A robot's shoulder needs a part that joins motor, strain-wave reducer and base, and keeps the reducer's grease in. Take the reducer's mounting face as zero. The reducer has an 85 mm spigot and eight M4 threads on a 76 circle, and an O-ring in its face at about 66 diameter. The motor's face must lie 12 below zero: 50 mm pilot, 3 long, four M4 holes on 70, a 17 mm shaft shoulder, and a 50 x 1.5 O-ring round the pilot. The motor has its own oil seal on the shaft. The cast base offers a seat 130 across whose floor is 10 below zero and whose rim is 2 above, a 98 mm throat under it, and eight M4 threads on 119. Peak torque is 114 N m. The axes of motor and reducer must agree closely. 25 a year.

Everything here is round and must share one axis, so I turn it from a slug of 6061-T6 and then drill it from both sides.

The disc is 129.9 across and 14 high overall. A recess 85 wide and 2 deep centres the reducer, and a 50 mm bore below centres the motor, with a step of 54 x 1.2 for its O-ring. The outer rim is 12 thick to fill the seat, and the middle drops 2 further into the throat to bring the motor's face to its 12 mm.

The reducer's screws come from below, with their heads sunk in the disc. The motor's threads are blind, since through holes would open under the reducer's O-ring. The eight-hole circles are turned 22.5° from the motor's four, which keeps 76 and 70 apart.

At 114 N m each reducer screw must hold 114 / 0.038 / 8 = 375 N by friction. An M4 that clamps with 4 kN gives about 600.

The part in CadQuery (millimetres):

```python
"""Motor flange. Here z = 0 is the top of its rim, 2 above the reducer's mounting face, which is the brief's zero."""

import cadquery as cq

PITCH = {3: 0.5, 4: 0.7, 5: 0.8, 6: 1, 8: 1.25, 10: 1.5, 24: 3}
CLEAR = {3: 3.4, 4: 4.5, 5: 5.5, 6: 6.6, 8: 9, 10: 11}
SINK = {3: 6.5, 4: 8, 5: 10, 6: 11}  # counterbores for cap screws
LEAD_IN = 0.5

BASE_THROAT = 98
FLANGE_D, FLANGE_T, FLANGE_BOLTS = 130, 14, 119
SHOULDER_SET = dict(spline=85, inner=76)
INNER_BOLTS = 8
LARGE_MOTOR = dict(pilot=50, bolts=70)
REGISTER = 2
MOTOR_SEAL_SEAT = (54, 1.2)

FLANGE_R, SEAL_FLOOR = FLANGE_D / 2 - 0.07, MOTOR_SEAL_SEAT[1] - FLANGE_T
FLANGE_PROFILE = [(15, -REGISTER), (SHOULDER_SET["spline"] / 2, -REGISTER), (SHOULDER_SET["spline"] / 2, -LEAD_IN), (SHOULDER_SET["spline"] / 2 + LEAD_IN, 0),
                  (FLANGE_R - LEAD_IN, 0), (FLANGE_R, -LEAD_IN), (FLANGE_R, REGISTER - FLANGE_T + LEAD_IN), (FLANGE_R - LEAD_IN, REGISTER - FLANGE_T),
                  (BASE_THROAT / 2 - 2, REGISTER - FLANGE_T), (BASE_THROAT / 2 - 2, -FLANGE_T), (MOTOR_SEAL_SEAT[0] / 2, -FLANGE_T), (MOTOR_SEAL_SEAT[0] / 2, SEAL_FLOOR),
                  (LARGE_MOTOR["pilot"] / 2 + LEAD_IN, SEAL_FLOOR), (LARGE_MOTOR["pilot"] / 2, SEAL_FLOOR + LEAD_IN), (LARGE_MOTOR["pilot"] / 2, 3.5 - FLANGE_T), (15, 3.5 - FLANGE_T)]

top = cq.Workplane("XY")
underside = cq.Workplane(cq.Plane(origin=(0, 0, -FLANGE_T), xDir=(1, 0, 0), normal=(0, 0, -1)))

piece = cq.Workplane("XZ").polyline(FLANGE_PROFILE).close().revolve(360, (0, 0, 0), (0, 1, 0))

# Flange screws from above, spline screws from below
piece = (
    piece.copyWorkplane(top)
    .polarArray(FLANGE_BOLTS / 2, 22.5, 360, 8)
    .cboreHole(CLEAR[4], SINK[4], 5)
    .copyWorkplane(underside)
    .polarArray(SHOULDER_SET["inner"] / 2, 22.5, 360, INNER_BOLTS)
    .cboreHole(CLEAR[4], SINK[4], 5)
)

# Blind threads for the motor's screws, drilled three pitches deeper
piece = (
    piece.copyWorkplane(underside)
    .polarArray(LARGE_MOTOR["bolts"] / 2, 45, 360, 4)
    .hole(4, 7.5)
    .copyWorkplane(underside)
    .polarArray(LARGE_MOTOR["bolts"] / 2, 45, 360, 4)
    .hole(round(4 - PITCH[4], 1), 7.5 + 3 * PITCH[4])
)

result = piece
```
